Front half of a hollow toy-robot leg that turns at the hip and houses the ankle servo. Sizes in mm: hip axis x = y = 0, rear +y, table z = 0.

- Rear half: meets it at y 0; pilot holes of 1.6 at x ±3.3, z 41.6; pin holes of 1.5 at x ±7.7, z 21. Its own top, z 55.15 to 56.65, has the same opening as this half's as far as y 9.6, and shares the hip stop; behind that, a tongue 11.6 wide fills this half's opening, but for a slot as far as y 15.1 that lets the servo's lead out.
- Hip shaft: 8 across, ending in a 9 × 9 × 2.6 square centred at z 49. Round it a fixed sleeve, 11.4 across, reaches down to z 52.1. Its rear rib, 2 wide, round-ended at y 9.1 and reaching down to z 55, must stop the leg at ±37°.
- Torso underside: z 59.
- Servo: 12.2 wide, z 9.9 to 32.7, front at y −9.9, with a collar 11.6 across that reaches y −13.9; an 8 mm journal leaves forward at z 16.
- Foot: begins at y −17.7, below z 20.4.
- Knee pad: oval 14.6 × 8, back at y −18; hooks catch outward at x ±5.15, y −5.6.
- 0.16 N m; 10 N at the foot.
- 100,000 yearly.

The leg is a housing, a bearing and a hip stop at once, so I mould it in ABS with 1.5 walls and let ribs do the holding.

Ribs at z 21 and 29 locate the servo's sides, and a stop meets its front. A pocket with 0.14 of room at the seam, and 0.05 at the square's front edge, traps the hip square, so the leg cannot drop off or slip round. The journal runs in an 8.25 bore, thickened inside to give 3 of bearing length; the outer face stays at y −17.6, just clear of the foot.

This half carries the leg's top, reaching over the rear half. Its opening is 11.8 wide and runs to the rear. The sleeve's rib meets the flanks at asin(4.9 / 8.14) = 37°.

Two screws enter from the front at the knee, in wells of 4.3. The pad covers them, and slots in the wells' sides take its hooks with 0.28 to spare. Two pins of 1.4 line up the halves.

CAD program (CadQuery, mm):

```python
"""Leg front."""

import math
import cadquery as cq

ANKLE_Z = 16
LIMB_WALL = 1.5
RIB = 1.1
FINE_DRAFT, SHUT_OFF = 0.6, 3  # degrees: on the outside, ribs, pockets and wells; where steel shuts on steel
PLAY = 0.1  # between mouldings that nest
LEG_HALF, LEG_DEEP, LEG_TOP, LEG_BOTTOM, LEG_R, LEG_TOE_R = 9.8, 17.6, 58.2, 8, 4.3, 5
KNEE_Z, KNEE_RISE, KNEE_Y, KNEE_R = 41.6, 1.1, 19.8, 7.5
KNEE_BAND, KNEE_OVAL = 3.3, (6, 6.9)  # half heights: the band; the oval, above and below
PAD = (7.3, 4, 0.9)
CLEAR = 2.3
WELL = 4.3
WELL_BOSS = 6.7
SEAT = 1.6
SERVO_L, SERVO_W, SERVO_AX, SERVO_UP = 22.8, 12.2, 6.1, 6.8
COLLAR_Z = 10.8
HIP_SERVO_Z = 71.2
ANKLE_SERVO_Y = -3.1
HUB_GAP = 0.5
HUB_D, HUB_SQUARE, HUB_NECK, HUB_L = 8, 9, 3.4, 6
HIP_NECK = 9.6
SLEEVE_D, SLEEVE_Z = 11.4, 52.1  # the fixed sleeve reaches down into the leg, and covers the hip shaft in the gap under the torso
RUN = 0.25
LID_Z = LEG_TOP - LIMB_WALL
KNEE_SCREW_X, PAD_SEAT_Y = 3.3, 18
HOOK = (1.9, 1.3, 12.4)
HOOK_BACK = 1.85
SNAP_ROOM = 0.28  # past the barbs of a seated pad; hook and well scatter by 0.27 at worst
LEG_RIB_Z, LEG_PIN = 29, (7.7, 21, 1.4, 2)  # pins: x, z, diameter, length


def tan(degrees):
    return math.tan(math.radians(degrees))


def rod(at, way, d, length, draft=0):
    """A round boss or hole: d across at `at`, growing by the draft along `way`."""
    if draft:
        return cq.Solid.makeCone(d / 2, d / 2 + length * tan(draft), length, at, way)
    return cq.Solid.makeCylinder(d / 2, length, at, way)


def oval(y, half, up, down, full):
    """A closed section of four arcs, y in front of the knee's centre, from an ellipse (full = 0.55) to a rounded square (1)."""
    section = cq.Workplane("XZ", origin=(0, -y, KNEE_Z))
    for a, b, way in ((half, up, 1), (-half, up, -1), (-half, -down, 1), (half, -down, -1)):
        section = section.bezier([(a, 0), (a, full * b), (full * a, b), (0, b)][::way])
    return section.close()


def drafted(y, z, w, h, length):
    """A rib, boss or pocket of w by h at y, narrowing by the draft to the front (length > 0) or rear (< 0)."""
    less = 2 * abs(length) * tan(FINE_DRAFT)
    return (
        cq.Workplane("XZ", origin=(0, y, z))
        .rect(w, h)
        .workplane(offset=length)
        .rect(w - less, h - less)
        .loft(ruled=True)
    )


HUB_HEAD = HUB_L - HUB_NECK
HIP_HUB_Z = HIP_SERVO_Z - COLLAR_Z - HUB_GAP
HIP_SQUARE_Z = HIP_HUB_Z - HIP_NECK - HUB_HEAD / 2
SLEEVE_WAY = SLEEVE_D / 2 + 0.2


def leg_body(top, depth=0.0):
    half, low, toe = LEG_HALF - depth, LEG_BOTTOM + depth, LEG_TOE_R - depth
    return (
        cq.Workplane("XZ")
        .moveTo(-half, top)
        .lineTo(-half, low + toe)
        .tangentArcPoint((toe, -toe))
        .lineTo(half - toe, low)
        .tangentArcPoint((toe, toe))
        .lineTo(half, top)
        .close()
        .extrude(LEG_DEEP - depth, taper=FINE_DRAFT)
        .faces("<Y")
        .edges("not >Z")
        .fillet(LEG_R - depth)
    )


def knee():
    """The band round the leg; in front it swells to an oval round the pad."""
    half = LEG_HALF + KNEE_RISE
    swelling = drafted(0, KNEE_Z, 2 * half, 20, KNEE_Y).faces("<Y").edges("<X or >X").fillet(KNEE_R)

    def bevelled(h):
        return [
            (-half - 1, h - 1.4), (-LEG_HALF, h), (LEG_HALF, h), (half + 1, h - 1.4),
            (half + 1, 1.4 - h), (LEG_HALF, -h), (-LEG_HALF, -h), (-half - 1, 1.4 - h),
        ]

    band = (
        cq.Workplane("XZ", origin=(0, 0, KNEE_Z))
        .polyline(bevelled(KNEE_BAND))
        .close()
        .workplane(offset=21)
        .polyline(bevelled(KNEE_BAND - 0.25))
        .close()
        .loft(ruled=True)
    )
    up, down = KNEE_OVAL
    sections = [
        oval(y, LEG_HALF + 0.4 - less, up - less, down - less, 0.68).val()
        for y, less in ((8, 0), (LEG_DEEP - 0.4, 0.15), (21, 1.6))
    ]
    return swelling.intersect(band.union(cq.Solid.makeLoft(sections, True)))


def sleeve_way(end):
    """The opening in the leg's top for the fixed sleeve, as far back as `end`. The sleeve's rib stops on its flanks."""
    return (
        cq.Workplane("XY", origin=(0, 0, SLEEVE_Z + 1))
        .circle(SLEEVE_WAY)
        .extrude(10)
        .moveTo(0, end / 2)
        .rect(2 * SLEEVE_WAY, end)
        .extrude(10)
    )


def leg_half(top):
    inside = LEG_DEEP - LIMB_WALL
    case_front, case_top = ANKLE_SERVO_Y - SERVO_UP, ANKLE_Z + SERVO_L - SERVO_AX
    pin_z, shelf = LEG_PIN[1], SLEEVE_Z - 0.2 - LIMB_WALL / 2
    within = leg_body(top - LIMB_WALL / 2, LIMB_WALL / 2)
    half = leg_body(top).union(knee()).cut(leg_body(top - LIMB_WALL, LIMB_WALL))
    for z, w, t in (
        (LEG_RIB_Z, 2 * LEG_HALF, RIB - 0.2),
        (pin_z, 2 * LEG_HALF, 3),
        (HIP_SQUARE_Z, HUB_SQUARE + 3, HUB_HEAD + 2 * RIB + 0.2),
        (shelf, 2 * LEG_HALF, LIMB_WALL),
    ):
        rib = drafted(-LEG_DEEP, z, w, t + 2 * LEG_DEEP * tan(FINE_DRAFT), -LEG_DEEP)
        half = half.union(rib.intersect(within))
    half = half.cut(drafted(0, pin_z + 4, SERVO_W + 0.35, 14, inside))  # the servo's pocket
    half = half.cut(drafted(0, HIP_SQUARE_Z, HUB_SQUARE + 0.14, HUB_HEAD + 0.14, inside - 1))  # the hip hub's pocket
    half = half.cut(rod((0, 0, HIP_SQUARE_Z), (0, 0, 1), HUB_D + 0.05, 4))
    stop = drafted(-inside - 0.5, LEG_RIB_Z, SERVO_W + 2, RIB - 0.1, -(inside + 0.45 + case_front))
    half = half.union(stop.intersect(within))  # stop for the servo's front
    over = drafted(-LEG_DEEP, case_top + 0.7, 2 * LEG_HALF, RIB + 0.2, -LEG_DEEP)
    return half.union(over.intersect(within))  # shelf over its end


def hook_window(side):
    """A barb of the knee pad catches on the end of this slot in a screw's well."""
    wide, _, long = HOOK
    catch = PAD_SEAT_Y - long + SNAP_ROOM
    near = HOOK_BACK - (catch - SEAT) * tan(SHUT_OFF)
    reach = WELL_BOSS / 2 + 0.5
    return (
        cq.Workplane("XZ", origin=(side * KNEE_SCREW_X, -catch, KNEE_Z))
        .moveTo(side * (reach + HOOK_BACK) / 2, 0)
        .rect(reach - HOOK_BACK, wide + 0.3)
        .workplane(offset=SEAT - catch)
        .moveTo(side * (reach + near) / 2, 0)
        .rect(reach - near, wide + 0.4)
        .workplane(offset=-SEAT)
        .moveTo(side * (reach + near) / 2, 0)
        .rect(reach - near, wide + 0.45)
        .loft(ruled=True)
    )


pin_x, pin_z, pin_d, pin_l = LEG_PIN
above_lid = (
    cq.Workplane(cq.Plane((0, 0, LID_Z), (1, 0, 0), (0, -tan(FINE_DRAFT), 1)))
    .rect(60, 60)
    .extrude(10)
)
lid = leg_body(LEG_TOP).mirror("XZ").intersect(above_lid)

leg = leg_half(LEG_TOP).union(lid)  # its top reaches over the rear half
leg = leg.cut(sleeve_way(LEG_DEEP + 1))
leg = leg.union(rod((0, -LEG_DEEP + 1, ANKLE_Z), (0, 1, 0), HUB_D + 2.8, 2))
leg = leg.cut(rod((0, -LEG_DEEP - 1, ANKLE_Z), (0, 1, 0), HUB_D + RUN, 5))  # bearing of the ankle hub
for side in (-1, 1):
    leg = leg.union(rod((side * KNEE_SCREW_X, 0, KNEE_Z), (0, -1, 0), WELL_BOSS, LEG_DEEP - 1, FINE_DRAFT))
    leg = leg.union(rod((side * pin_x, 0, pin_z), (0, 1, 0), pin_d, pin_l))
for side in (-1, 1):
    x = side * KNEE_SCREW_X
    leg = leg.cut(rod((x, -SEAT, KNEE_Z), (0, -1, 0), WELL, 20, FINE_DRAFT))
    leg = leg.cut(rod((x, 0, KNEE_Z), (0, -1, 0), CLEAR, 2))
    leg = leg.cut(hook_window(side))
pad = oval(PAD_SEAT_Y, PAD[0] + PLAY, PAD[1] + PLAY, PAD[1] + PLAY, PAD[2]).extrude(22 - PAD_SEAT_Y)
leg = leg.cut(pad)

result = leg
```
